We need the lower crosspiece at the stern of a small underwater vehicle. It ties two upright side plates together, 200 mm apart inside, and carries the rear of the pressure hull.

Datum: its centre, x to port, y aft.
- Corner brackets at both ends: M3 at (±84, ±10).
- Hull cradle, standing on top: M3 from below at (±26, -5).
- Two clamp screws high above at (±63, -5) are tightened from below with a straight driver, 6 mm in the shaft.
- A cable connector, 10 mm in diameter, lies on top along y at x = -52. A tie 2.5 wide and 1 thick holds it down at y = 10.

Count on 18 N from the hull, shared by its two screws. It lives in chlorinated fresh water and should add little weight there. Two a year.

This is a flat beam with holes, so it is laser-cut from 5 mm acrylic, which doesn't corrode and is only a little heavier than water.

It is 198 long, which leaves 1 mm at each side plate, and 40 wide with 8 mm corners. Between the hull screws the moment is 9 N x 58 mm = 522 N mm. Across a screw hole, 36.4 x 5 mm remains, so the stress is 3.4 MPa.

The M3 holes are 3.6, a coarse clearance, so that no screw wedges against the brittle edge. Two 8 mm holes at (±63, -5) let the driver through. The tie passes two 3.6 holes at x = -58 and -46, 6 mm either side of the connector's axis, so it comes straight down its flanks.

The part in CadQuery (millimetres):

```python
"""Stern deck."""

import cadquery as cq

PORT, STARBOARD = 1, -1
SIDES = (STARBOARD, PORT)
SHEET_HOLE = 3.6
KEY_HOLE_D = 8  # a straight driver passes through to the two clamp screws high above, at EAR_SCREW_X
SHEET, FRAME_W = 5, 200
STRIP_L, STRIP_W, STRIP_R, PITCH = 198, 40, 8, 20
STERN_Y = 120
BRACKET_HOLE = 16
BOLT_X = FRAME_W / 2 - BRACKET_HOLE
CLAMP_W = 30
EAR_SCREW_X = 63
CLAMP_SCREW_X = 26
CLAMP_SHIFT = (CLAMP_W - STRIP_W) / 2
LEAD_TIE_T = 1
SWITCH_PLUG_D = 10
SWITCH_PLUG_X, PLUG_TIE_Y = -52, STERN_Y + PITCH / 2


def square(x, y, across=PITCH, along=PITCH):
    """Four holes round a centre."""
    return [(x + i * across / 2, y + k * along / 2) for i in (-1, 1) for k in (-1, 1)]


def pair(x, y):
    """Two holes a side, one pitch apart."""
    return square(0, y, 2 * x)


def strip(holes, front=-STRIP_W / 2, openings=()):
    """A cross member with the holes of its two brackets; openings are (diameter, centres)."""
    member = (
        cq.Workplane("XY")
        .box(STRIP_L, STRIP_W / 2 - front, SHEET, centered=(True, True, False))
        .translate((0, (front + STRIP_W / 2) / 2, 0))
        .edges("|Z")
        .fillet(STRIP_R)
    )
    for d, centres in ((SHEET_HOLE, pair(BOLT_X, 0) + holes), *openings):
        member = member.faces(">Z").workplane(origin=(0, 0, SHEET)).pushPoints(centres).hole(d)
    return member


CLAMP_HOLES = [(s * CLAMP_SCREW_X, CLAMP_SHIFT) for s in SIDES]
KEY_HOLES = [(s * EAR_SCREW_X, CLAMP_SHIFT) for s in SIDES]

tie_holes = [(SWITCH_PLUG_X + s * (SWITCH_PLUG_D / 2 + LEAD_TIE_T), PLUG_TIE_Y - STERN_Y) for s in SIDES]

result = strip(CLAMP_HOLES + tie_holes, openings=[(KEY_HOLE_D, KEY_HOLES)])
```
